Cover for a rack and pinion beside the steel cheek of a tyre changer's head, to keep fingers and tyres out. Datum: the cheek's outer face and the pinion's axis.

- The pinion's retaining washer has a 23 mm radius; its screw reaches 61 mm out.
- The rack is 20 mm square, centred 44 mm out and 28 mm above the axis. At rest it ends 11 mm ahead of the axis, and the nut on its back end 166 mm behind the axis. It runs 63 mm forward, out through the cover. Its guide reaches 56 mm above the axis.
- Fixing faces 62.5 mm out, with M5 threads: 45 and 146 mm behind the axis, both 4 mm below it; and on the axis, 47 mm above it.
- A shelf closes most of the underside; its outer edge is 44 mm out and its lower face 27 mm below the axis.
- A plate stands 170 mm behind the axis, a valve block 78 mm above it, and an air block 69 mm out. Screw heads on the plate come forward to 162.4 mm behind the axis; two are in line with the cover's outer wall, 11 and 45 mm above the axis. Further than 51 mm out, the plate stands only from 2 to 54 mm above the axis; below that, a side plate that reaches 57 mm out begins 173 mm behind the axis. Beside the cheek, up to 11 mm out, a wall stands 162 mm behind the axis and a guard ends 62.6 mm above it.
- It carries no tyre load and slides on from the front. 300 a year.

A cover with no load can be thin: 1.52 mm DC01 sheet, laser cut and folded three times. The back stays open, so the box slides on from the front over the finished drive. But the rack's nut returns to within 4 mm of the plate behind: a box that ended 161 mm behind the axis, just short of the screw heads, would leave 9 mm there, and a fingertip could get in and be crushed. So the box runs on to 166 mm, which leaves a 4 mm gap, with cut-outs 5 mm deep: 15 mm wide round the two outer screw heads, and 12 mm wide beside the cheek for the wall there. The shelf ends at 161 mm; its designer is asked to run it on to 166 mm too, with the same cut-out beside the cheek. Low down at the outer corner the plate is missing, and a fingertip could still get in between the outer wall and the side plate, through a gap of almost 9 mm. So from the axis's height down, the outer wall runs on to 180 mm, past the side plate's front edge; that leaves a 5 mm slot, 18 mm below the rack, too narrow for a fingertip to reach it.

The outer wall lies on the three fixing faces, 62.5 mm out, and clears the pinion's screw by 1.6 mm. The top flange is 60 mm above the axis, over the rack's guide. The front flange stands 27 mm ahead, which leaves 2.5 mm to the washer. Both reach to about half a millimetre from the cheek, too little for a finger.

The shelf already closes most of the underside, so the bottom flange is only a 19 mm lip that ends 1 mm from it. A 23 mm square window in the front lets the 20 mm rack run out with 1.5 mm all round. At rest, though, the rack ends 16 mm inside the window and leaves it open to a finger, which the rack can then shear against the edge. So the rack's designer is asked to make it 16 mm longer in front, with one more tooth gap, so that it always fills the window. Until both the rack and the shelf are changed, a finger can still get in at the window and behind the shelf, so no box may be made before then. The front flange stops 0.8 mm short of the other two, so the corners fold freely.

The part in build123d (millimetres):

```python
"""Rack box.

x runs from the box's outer face towards the cheek, whose face is at 64.06; y runs back and z up from the pinion's axis.
Only RACK_X and BOX_X are measured from the middle of the head, where the cheek's outer face is at -83.94.
"""

from build123d import *

RIGHT = (1, 0, 0)
BACK = (0, 1, 0)
UP = (0, 0, 1)
DOWN = (0, 0, -1)
CORNER_GAP = 0.8
CLEAR = {4: 4.5, 5: 5.5, 6: 6.6, 8: 9, 10: 11}
MODULE = 2
TEETH = 20
PITCH_R = MODULE * TEETH / 2
RACK_X = -128
RACK_W = 20
RACK_Z = PITCH_R - MODULE + RACK_W / 2
LID_SCREW = (0, 47)
BOX_T, BOX_X, BOX_W, BOX_LOW, BOX_TOP, BOX_FRONT, BOX_BACK, WINDOW = 1.52, -148, 63.5, -27, 60, -27, 166, 23
BOX_FLOOR_W = 19  # a lip beside the shelf
POSTS = ((45, -4), (146, -4))
CHEEK_X = 64.06
SCREW_HEADS = (11, 45)  # on the plate behind, in line with the outer wall
BACK_CUT, HEAD_CUT_W, WALL_CUT_W = 5, 15, 12
TAIL_BACK = 180  # past the side plate's front edge


def rod(d, start, end, at=((0, 0),), on=Plane.XY, mode=Mode.ADD):
    with BuildSketch(on.offset(start)) as sketch:
        with Locations(*at):
            Circle(d / 2)
    extrude(sketch.sketch, end - start, mode=mode)


def bore(d, start, end, at=((0, 0),), on=Plane.XY):
    rod(d, start, end, at, on, Mode.SUBTRACT)


def block(w, h, start, end, radius=0, at=((0, 0),), on=Plane.XY, mode=Mode.ADD):
    with BuildSketch(on.offset(start)) as sketch:
        with Locations(*at):
            RectangleRounded(w, h, radius) if radius else Rectangle(w, h)
    extrude(sketch.sketch, end - start, mode=mode)


def pocket(w, h, start, end, radius=0, at=((0, 0),), on=Plane.XY):
    block(w, h, start, end, radius, at, on, Mode.SUBTRACT)


def slab(x0, x1, y0, y1, z0, z1, mode=Mode.ADD):
    block(x1 - x0, y1 - y0, z0, z1, at=[((x0 + x1) / 2, (y0 + y1) / 2)], mode=mode)


def bend(start, end, leg_a, leg_b, thickness, radius):
    """A square bend along the outside corner from start to end, between two legs that leave it those ways."""
    a, b = Vector(leg_a), Vector(leg_b)
    with BuildSketch(Plane(Vector(start) + (a + b) * (radius + thickness), -a, a.cross(b))) as sketch:
        Circle(radius + thickness)
        Circle(radius, mode=Mode.SUBTRACT)
        Rectangle(2 * (radius + thickness), 2 * (radius + thickness), align=Align.MIN, mode=Mode.INTERSECT)
    along = Vector(end) - Vector(start)
    extrude(sketch.sketch, along.length, dir=along.normalized())


SIDE = Plane.YZ  # (y, z), extruded along +x
FACE = Plane.XZ  # (x, z), extruded along -y

t, turn = BOX_T, 2 * BOX_T
with BuildPart() as piece:
    slab(0, t, BOX_FRONT + turn, BOX_BACK, BOX_LOW + turn, BOX_TOP - turn)
    bend((0, BOX_FRONT + turn, BOX_TOP), (0, BOX_BACK, BOX_TOP), DOWN, RIGHT, t, t)
    bend((0, BOX_FRONT + turn, BOX_LOW), (0, BOX_BACK, BOX_LOW), UP, RIGHT, t, t)
    bend((0, BOX_FRONT, BOX_LOW + turn), (0, BOX_FRONT, BOX_TOP - turn), BACK, RIGHT, t, t)
    slab(turn, BOX_W, BOX_FRONT, BOX_BACK, BOX_TOP - t, BOX_TOP)
    slab(turn, BOX_FLOOR_W, BOX_FRONT, BOX_BACK, BOX_LOW, BOX_LOW + t)
    slab(turn, BOX_W, BOX_FRONT, BOX_FRONT + t, BOX_LOW + t + CORNER_GAP, BOX_TOP - t - CORNER_GAP)
    pocket(WINDOW, WINDOW, -BOX_FRONT - t, -BOX_FRONT, at=[(RACK_X - BOX_X, RACK_Z)], on=FACE)  # the rack runs out here
    slab(0, t, BOX_BACK, TAIL_BACK, BOX_LOW + turn, 0)  # keeps fingers out where the plate is missing
    for z in SCREW_HEADS:
        slab(0, t, BOX_BACK - BACK_CUT, BOX_BACK, z - HEAD_CUT_W / 2, z + HEAD_CUT_W / 2, Mode.SUBTRACT)
    slab(CHEEK_X - WALL_CUT_W, BOX_W, BOX_BACK - BACK_CUT, BOX_BACK, BOX_TOP - t, BOX_TOP, Mode.SUBTRACT)  # for the wall beside the cheek
    bore(CLEAR[5], 0, t, [*POSTS, LID_SCREW], SIDE)

result = piece.part
```
